Fixed to the body of an air slide, this block is the inner race for a table that runs 20 mm on two rows of 2.5 mm balls, 24.5 mm apart and 4.5 mm above the block's seat, under 4.7 N m of pitch or 11 N m of roll. The seat lies between shoulders 24.4 mm apart; from a 2 mm locating pin on its centre line, M4 screws come up at 8 mm to the rear and 14.5 mm to the front, a 7 mm bolt head must pass down at 7 mm to the front, and the table's channel leaves room 8 mm high. At both ends a cover turns the balls round to a return path 4.4 mm further in, held by M2 screws 5 mm off centre and 3.1 mm up, and placed by 1.25 mm pegs 10.05 mm off centre and 1.5 mm up; 6,000 a year, greased, indoors.

The races decide the material. In roll, twelve balls a row carry 11,000 / 24.5 / 12 = 37.4 N each, and at 45° that presses them with 37.4 / cos 45° = 53 N, on spots that would dent soft steel. The block is 440C bar, milled, drilled and tapped soft, hardened to 58 HRC and then ground.

It is 34 mm long and 7.5 mm high, 0.5 mm below the channel's roof. At 24.37 mm wide it has 0.03 mm of play between the shoulders, so it can skew only 0.02 mm over the stroke.

The grooves are gothic arches of 1.3 mm radius that touch the balls at 45° and so carry load in every direction. A relief at each root clears the grinding wheel and holds grease. The last 1.8 mm at each end flares, so balls take up load gradually. Return holes of 2.8 mm leave at least 1.4 mm of steel beside the grooves.

The model, in build123d:

```python
"""Guide block, placed as in the slide: x across from the centre line, y to the front from the body's rear face, z up from the body's underside.

The seat lies at z = 16.5 and the locating pin at y = 43.
"""

from collections import namedtuple
from math import cos, radians, sqrt, tan
from build123d import *

Tap = namedtuple("Tap", "d depth drilled")  # thread size, its depth, and the full-size depth of the tap drill
PITCH = {2: 0.4, 3: 0.5, 4: 0.7, 5: 0.8}
DRILL_POINT = 140
EDGE, FINE_EDGE = 0.3, 0.1  # chamfers on mouths and outer edges
GUIDE_SEAT_W, GUIDE_SEAT_Z = 24.4, 16.5  # its two shoulders are milled to size, and aim the guide block
MOUNT_Y = (18, 50)
BLOCK_SCREW_Y = (35, 57.5)
PIN_D = 2
PIN_HOLE_DEPTH = 3.3
PIN_Y = 43  # one pin places the guide block along its seat
TABLE_FRONT = 68
BALL_D, RACE_X, RACE_Z = 2.5, 12.25, 21  # balls are picked in 2 micron steps to take up the grinding tolerance
CONTACT_ANGLE, ROOT_W, ROOT_REACH = 45, 0.6, 1.45  # the root relief clears the wheel and holds grease
ARCH_R = 0.52 * BALL_D  # flanks of the gothic arches
ARCH_OFFSET = (ARCH_R - BALL_D / 2) * cos(radians(CONTACT_ANGLE))  # a flank's centre lies so far past the ball's, both ways
RACE_ENTRY = ((3, 0), (2.6, 0.6), (2.4, 3))  # diameter and depth: a mouth gathers the balls, a 1:24 crown loads them gently
TURN_R, BALL_WAY_D = 2.2, 2.8
TURN_X, RETURN_X = RACE_X - TURN_R, RACE_X - 2 * TURN_R
BLOCK_PLAY = 0.03  # between the seat's shoulders: 0.02 of side run in the stroke
BLOCK_W, BLOCK_L, BLOCK_TOP, BLOCK_Y = GUIDE_SEAT_W - BLOCK_PLAY, 34, 24, 44.4
BLOCK_REAR, BLOCK_FRONT = BLOCK_Y - BLOCK_L / 2, BLOCK_Y + BLOCK_L / 2
BLOCK_H = BLOCK_TOP - GUIDE_SEAT_Z
BLOCK_ACCESS_D, BLOCK_TAP = 8, Tap(4, BLOCK_H + 2, BLOCK_H + 2)
COVER_SCREW_X = 5
COVER_SCREW_Z = 19.6
COVER_TAP = Tap(2, 3.8, 4.8)
PEG_X, PEG_Z = TURN_X, 18  # a peg under each turn keeps it in line with its ball row
PEG_HOLE_D = 1.3
PEG_HOLE_DEPTH = 1.3
UP = (0, 0, 1)
DOWN = (0, 0, -1)
FRONT = (0, 1, 0)
REAR = (0, -1, 0)
SIDES = (-1, 1)


def across(y):
    """The cross-section plane at y: x across, the sketch's y up, its normal to the rear."""
    return Plane.XZ.offset(-y)


def half_section(points):
    """Half the section of a round piece, from (diameter, z) corners."""
    with BuildSketch(Plane.XZ) as section:
        with BuildLine():
            Polyline([(d / 2, z) for d, z in points], close=True)
        make_face()
    return section.sketch


def point_length(d, angle=DRILL_POINT):
    return d / 2 * tan(radians(90 - angle / 2))


def stepped_hole(*steps, mouth=EDGE, point=DRILL_POINT):
    """A hole below z = 0 of (diameter, depth) steps, with a chamfered mouth and a drill's point."""
    first = steps[0][0]
    corners, top = [(0, 0), *([(first + 2 * mouth, 0)] if mouth else [])], mouth
    for d, depth in steps:
        if depth > top:
            corners += [(d, -top), (d, -depth)]
            top = depth
    with BuildPart() as hole:
        revolve(half_section([*corners, (0, -top - point_length(corners[-1][0], point))]), Axis.Z)
    return hole.part


def tapped_hole(tap, point=DRILL_POINT):
    return stepped_hole((tap.d, tap.depth), (tap.d - PITCH[tap.d], tap.drilled), mouth=tap.d / 20, point=point)


def funnel(*corners):
    """A round hollow below z = 0 through (diameter, depth) corners."""
    with BuildPart() as hollow:
        revolve(half_section([(0, 0), *[(d, -depth) for d, depth in corners], (0, -corners[-1][1])]), Axis.Z)
    return hollow.part


def cut_holes(hole, facing, places):
    """Sinks the hole into the piece being built, at places on a face that looks toward facing."""
    with Locations(*[Plane(place, z_dir=facing).location for place in places]):
        add(hole, mode=Mode.SUBTRACT)


def raceways():
    """The room of both loaded ball rows: two gothic arches that touch the balls at the contact angle, and a relief at each root."""
    apex = sqrt(ARCH_R**2 - ARCH_OFFSET**2) - ARCH_OFFSET
    with BuildSketch(across(TABLE_FRONT)) as rows:
        for x in (-RACE_X, RACE_X):
            corners = [(x - apex, RACE_Z), (x, RACE_Z + apex), (x + apex, RACE_Z), (x, RACE_Z - apex)]
            with BuildLine():
                for start, end in zip(corners, corners[1:] + corners[:1]):
                    RadiusArc(start, end, ARCH_R)
            make_face()
            with Locations((x, RACE_Z)):
                Rectangle(2 * ROOT_REACH, ROOT_W)
    return rows.sketch


with BuildPart() as block:
    with BuildSketch(across(BLOCK_FRONT)) as section:
        with Locations((0, GUIDE_SEAT_Z + BLOCK_H / 2)):
            Rectangle(BLOCK_W, BLOCK_H)
        chamfer(section.vertices(), EDGE)
    extrude(amount=BLOCK_L)
    extrude(raceways(), TABLE_FRONT, dir=REAR, mode=Mode.SUBTRACT)
    cut_holes(stepped_hole((BALL_WAY_D, BLOCK_L), mouth=0), FRONT, [(side * RETURN_X, BLOCK_FRONT, RACE_Z) for side in SIDES])
    cut_holes(stepped_hole((BLOCK_ACCESS_D, BLOCK_H)), UP, [(0, MOUNT_Y[1], BLOCK_TOP)])
    cut_holes(tapped_hole(BLOCK_TAP), DOWN, [(0, y, GUIDE_SEAT_Z) for y in BLOCK_SCREW_Y])
    cut_holes(stepped_hole((PIN_D, PIN_HOLE_DEPTH)), DOWN, [(0, PIN_Y, GUIDE_SEAT_Z)])
    for y, facing in ((BLOCK_REAR, REAR), (BLOCK_FRONT, FRONT)):
        cut_holes(stepped_hole((BALL_WAY_D, BALL_D), mouth=FINE_EDGE), facing, [(side * RETURN_X, y, RACE_Z) for side in SIDES])
        cut_holes(funnel(*RACE_ENTRY), facing, [(side * RACE_X, y, RACE_Z) for side in SIDES])
        cut_holes(tapped_hole(COVER_TAP), facing, [(side * COVER_SCREW_X, y, COVER_SCREW_Z) for side in SIDES])
        cut_holes(stepped_hole((PEG_HOLE_D, PEG_HOLE_DEPTH), mouth=FINE_EDGE), facing, [(side * PEG_X, y, PEG_Z) for side in SIDES])

result = block.part
```
